A finger at the drone's tail has to reach a small switch inside. Measure from the end of the switch's plunger, outward along its axis. The switch needs 0.2 mm of travel and must never be pressed by the housing.

The tail wall is 1.2 mm thick and leans 10°, its top toward the switch. On the axis its inner face is 3.0 mm out and its outer face 4.2 mm. The wall has a round hole of 4.7 mm, cut along the switch's axis. Air vents begin 4.5 mm to either side of the axis, and a plate lies 3.5 mm below it. The button is put in from the inside before the housing closes, and must not fall out afterwards. 100,000 a year; dry outdoor use.

A plain ABS stem of 4.4 mm runs in the 4.7 mm hole. It is 5.0 mm long, so it stands 0.8 mm out of the wall on its axis. At the lower edge, where the leaning wall comes furthest out, 0.4 mm shows, and it is still proud after 0.2 mm of travel.

A flange 1 mm thick keeps the button inside. It reaches 1.3 mm beyond the stem to left and right only, 7 mm in all, which stays clear of the vents and of the plate below. Its faces slope with the wall, so it meets the wall flat and the button cannot turn far.

With the stem resting on the switch, the flange stops 0.3 mm short of the wall. That gap keeps the housing from pressing the switch. Both ends have a 0.3 mm chamfer. The mould parts along the flange's slope.

CAD program (CadQuery, mm):

```python
"""Power button."""

import math
import cadquery as cq

WALL = 1.2
THIN = 1.0
LEAD_IN = 0.3
REAR_TOP = 27.2
END_PLAY = 0.1
TAIL_SEAM = REAR_TOP + END_PLAY
TAIL = 52
TAIL_LEAN = 10
MAIN_BOARD = (31.6, 83.5, 0.8)
MAIN_Z = 52.8
SWITCH_Y = 40.9
SWITCH_REACH = 2.1
SWITCH_Z = 0.7
BUTTON_D = 4.4
BUTTON_PLAY = 0.3
BUTTON_Z = MAIN_Z + MAIN_BOARD[2] + SWITCH_Z


def tan(angle):
    return math.tan(math.radians(angle))


def tail_y(z):
    return TAIL - (z - TAIL_SEAM) * tan(TAIL_LEAN)


def button_flange_z(y):
    """The flange's face, along the button's axis: its play short of the leaning tail wall, so that the shell cannot press the switch."""
    return tail_y(BUTTON_Z + y) - WALL / math.cos(math.radians(TAIL_LEAN)) - BUTTON_PLAY - SWITCH_Y - SWITCH_REACH


def make_power_button():
    """Along z, from the switch outward; its flange keeps it behind the tail wall."""
    ends = [(y, button_flange_z(y)) for y in (-BUTTON_D / 2 + 0.5, BUTTON_D / 2 - 0.5)]
    button = (
        cq.Workplane("XY")
        .circle(BUTTON_D / 2)
        .extrude(button_flange_z(0) + BUTTON_PLAY + WALL + 0.8)
        .edges("%CIRCLE")
        .chamfer(LEAD_IN)
    )
    flange = (
        cq.Workplane("YZ")
        .polyline([*ends, *((y, z - THIN) for y, z in reversed(ends))])
        .close()
        .extrude(BUTTON_D / 2 + 1.3, both=True)
    )
    return button.union(flange)


result = make_power_button()
```
